When a crew unscrews the cap over an underwater vehicle's memory card port, drops hang round the opening; this stopper keeps them off the card until wet fingers pull it out. It closes a 15 mm bore that widens to 16 mm over its last 0.5 mm, above a card reader that ends 5 mm below the mouth; the card stands 1 mm out of the reader. A slot for the key that tightens the port's neck runs across the mouth and cuts both sides of the bore, 3.5 mm wide and 1.5 mm deep. The screwed cap seals against the sea and leaves 3.4 mm of height over the mouth, with 18.9 mm clear through its thread. The yearly need is 1,500.

The cap takes the sea's pressure, so this piece only has to stop drips and come out by hand. Soft silicone does that with a plain press fit, and it is pressed in a shut mould.

The shank is 15.6 mm across in the 15 mm bore, so it grips by 0.3 mm a side. Its tip tapers to 14.4 mm to find the hole. It goes 3.5 mm deep and stops 1.5 mm above the reader, 0.5 mm clear of the card. Drops can stand in the key's slot, so it is the 1.2 mm of full shank below the slot that keeps them out.

A rim of 17.6 mm rests on the mouth, so the plug can't be pushed too far, and it passes through the cap's thread. The rim stands 3.4 mm high: fingers can pinch it, and the closed cap just touches it and keeps it home.

The plug is a cup with a 1.5 mm floor and a 2 mm wall in the bore. The hollow lets the wall give as it goes in, and a plain core forms it.

The part in CadQuery (millimetres):

```python
"""Card plug. Z points out of the bore: its mouth lies at CARD_TOP, and the closed cap's inner face at CARD_ROOF."""

import cadquery as cq

CARD_TOP = 10
CARD_ROOF = 13.4

result = (
    cq.Workplane("XZ")
    .polyline([
        (0, 6.5), (7.2, 6.5), (7.8, 7.3), (7.8, CARD_TOP), (8.8, CARD_TOP), (8.7, CARD_ROOF),
        (6, CARD_ROOF), (5.8, 8), (0, 8),
    ])
    .close()
    .revolve(360, (0, 0, 0), (0, 1, 0))
)
```
